The left flank of a countertop espresso machine holds all its cross members, and 60,000 are needed a year. Each member is fixed from inside at two points, given as (mm behind the front, mm above the counter): base (38, 38) and (280, 38), 149.5 mm from the centre plane; and, all at 140 mm, splash panel (199, 110) and (199, 185), deck (80, 256) and (255, 256), rear cover (318, 120) and (318, 320), control panel (79, 275) and (88, 318). The outside ends flush with the control panel at 166 mm, whose back leans 12° through (74, 293); cups need the space between the tray's top at 65 and the deck's underside at 238, back to the splash panel at 180, while base, top cover and tank bound the flank at 18, 347 and 360, and the deck may press 50 N on either point near mains wiring.

Ten fixing points behind one clean outer face call for an injection moulding. I choose flame-retardant ABS, because mains wiring runs inside.

The part is a C-shaped pan with 2.5 mm walls, from 140.3 to 166 mm off the centre plane. Its lower edge is open, and the core shuts off there. Its upright begins at 176 mm, 4 mm before the splash panel, to cover that panel's edge; the cups lose nothing, as their tray ends 139.7 mm off the centre plane and the part begins at 140.3 mm. Most outer edges are rounded to 22 mm; those along the top have 4 mm.

Bosses of 7.5 mm with 2.8 mm pilot holes take 3.5 mm tapping screws from inside. They stand 14 mm high for the base and 23.5 mm for the other members. Their walls are 2.6 mm thick at the foot, where about 1.5 mm suits a 2.5 mm wall, so plain feet would leave sink marks on the outer face. The pilot holes therefore run right down to the wall, and a groove 2 mm wide and 0.75 mm deep rings each foot, except where a gusset crosses it. With no groove and holes 1 mm shorter, a ball of 3.7 mm would fit inside the foot; now it is 3.0 mm, near the 2.7 mm that 1.5 mm boss walls would give. The grooves follow the wall's curve, as a flat one would break through the rounded edge below the front deck boss.

The deck's load bends its bosses, from the groove's floor up: 50 N × 24.25 mm = 1,213 N mm. On a bare boss, with a section modulus of about 41 mm³, that gives 30 MPa, too near the yield of ABS for a lasting load. An upright gusset, 1.6 mm thick and 34 mm tall, brings it down to about 4 MPa.

The model, in FreeCAD:

```python
"""Left side. x is the machine's y, back from its front; y is the machine's z, up from the counter.
z = 0 is the rim, 140.3 mm left of the centre plane, and z points toward that plane."""

from math import radians, sqrt, tan

import FreeCAD as App
import Part
from FreeCAD import Vector

WALL = 2.5
DRAFT = 0.6
BOSS = 7.5
PILOT = 2.8
GROOVE_W, GROOVE_T = 2, 0.75  # width and depth of the grooves round the bosses' feet

HALF, INNER, RIM = 166, 140, 140.3  # half widths: over all, of the cross members, to the sides' rims
BASE_Z = 18
TRAY_Z = 65
DECK_Z = 238
TOP_Z = 347
DEPTH = 360
COLUMN_Y = 176
ROUND = 22
NOSE = 23
GUIDE_X = 149.5
BASE_SCREWS = [(38, 38), (280, 38)]  # y, z of the screws into the sides
SPLASH_SCREWS = [(199, 110), (199, 185)]
DECK_SCREWS = [(80, 256), (255, 256)]  # placed so that a screwdriver passes the grinder inside the machine
REAR_SCREWS = [(318, 120), (318, 320)]
TILT = 12
PANEL = App.Placement(Vector(0, 54, 297), App.Rotation(Vector(1, 0, 0), 90 - TILT))
BEZEL_DEPTH = 20
BEZEL_LUGS, BEZEL_LUG_Z = (-16, 28), -29
BEZEL_SCREWS = [tuple(PANEL.multVec(Vector(0, y, BEZEL_LUG_Z)))[1:] for y in BEZEL_LUGS]


def post(spots, d, z0, z1):
    """Round bosses or cores, d across at z0 and drafted toward z1."""
    h = abs(z1 - z0)
    cones = []
    for x, y in spots:
        foot = Vector(x, y, z0)
        cone = Part.makeCone(d / 2, d / 2 - h * tan(radians(DRAFT)), h, foot, Vector(0, 0, z1 - z0))
        # turned so that the seams of the grooves fall inside the gussets and don't split their walls
        cones.append(cone.rotated(foot, Vector(0, 0, 1), 95))
    return Part.makeCompound(cones)


def outline(inset, low, z):
    """The outline of a side at z, set in by inset, with its lower edge at low."""
    front_point = PANEL.multVec(Vector(0, 0, -BEZEL_DEPTH - inset))
    front = lambda y: front_point.y + (y - front_point.z) * tan(radians(TILT))
    head, top, back = DECK_Z + inset, TOP_Z - inset, DEPTH - inset
    column, tray = COLUMN_Y + inset, TRAY_Z - inset
    under_head, over_tray, nose = 22 + inset, 28 + inset, NOSE - inset  # corner radii

    def line(x0, y0, x1, y1):
        return Part.LineSegment(Vector(x0, y0, z), Vector(x1, y1, z)).toShape()

    def corner(x, y, r, start, end):
        """Quarter circle round x, y between two directions."""
        centre = Vector(x, y, z)
        a, b = Vector(*start, 0), Vector(*end, 0)
        return Part.Arc(centre + a * r, centre + (a + b) * (r / sqrt(2)), centre + b * r).toShape()

    return Part.Wire([
        line(inset, low, back, low),
        line(back, low, back, top),
        line(back, top, front(top), top),
        line(front(top), top, front(head), head),
        line(front(head), head, column - under_head, head),
        corner(column - under_head, head - under_head, under_head, (0, 1), (1, 0)),
        line(column, head - under_head, column, tray + over_tray),
        corner(column - over_tray, tray + over_tray, over_tray, (1, 0), (0, -1)),
        line(column - over_tray, tray, inset + nose, tray),
        corner(inset + nose, tray - nose, nose, (0, 1), (-1, 0)),
        line(inset, tray - nose, inset, low),
    ])


def side_body(inset):
    """A side's outside or, with an inset, its room, which is open below. Its x is the machine's y, its y the height."""
    low, head, top = BASE_Z - inset, DECK_Z + inset, TOP_Z - inset
    depth = HALF - RIM - inset
    slope = depth * tan(radians(DRAFT))
    body = Part.makeLoft([outline(inset, low, 0), outline(inset + slope, low + slope, -depth)], True, True)

    def outer_edges(y0, y1):
        centres = [(e, e.CenterOfMass) for e in body.Edges]
        return [e for e, c in centres if c.z < 0.01 - depth and y0 < c.y < y1]

    body = body.makeFillet(ROUND - inset, outer_edges(low + 1, head + 1))
    body = body.makeFillet(4 - inset, outer_edges(top - 1, top + 1))
    return body


def rectangle(x, y, w, l, z):
    """A rectangle round x, y."""
    corners = [(-1, -1), (1, -1), (1, 1), (-1, 1), (-1, -1)]
    return Part.makePolygon([Vector(x + i * w / 2, y + j * l / 2, z) for i, j in corners])


inside, screws = HALF - RIM - WALL, SPLASH_SCREWS + DECK_SCREWS + REAR_SCREWS + BEZEL_SCREWS
root = inside + GROOVE_T + 0.1  # bosses and gussets begin just under the grooves' floor

# gussets of the bosses that carry the deck
narrowing = 2 * (root - 2) * tan(radians(DRAFT))
gussets = Part.makeCompound([
    Part.makeLoft(
        [rectangle(x, y, 1.6, 34, -root), rectangle(x, y, 1.6 - narrowing, 34 - narrowing, -2)], True, True
    )
    for x, y in DECK_SCREWS
])
# grooves against sink marks; their floor is the room's own, set deeper, so that they follow the rounded edges
room = side_body(WALL)
grooves = post(screws + BASE_SCREWS, BOSS + 2 * GROOVE_W, 4 - inside, -root)
grooves = grooves.common(room.translated(Vector(0, 0, -GROOVE_T)))
side = side_body(0).cut(room.fuse(grooves).cut(gussets))

for spots, end in ((screws, RIM - INNER), (BASE_SCREWS, RIM - GUIDE_X)):
    side = side.fuse(post(spots, BOSS, -root, end))
    side = side.cut(post(spots, PILOT, end, -inside))  # cored holes for the tapping screws, down to the wall

result = side
Part.show(result)
```
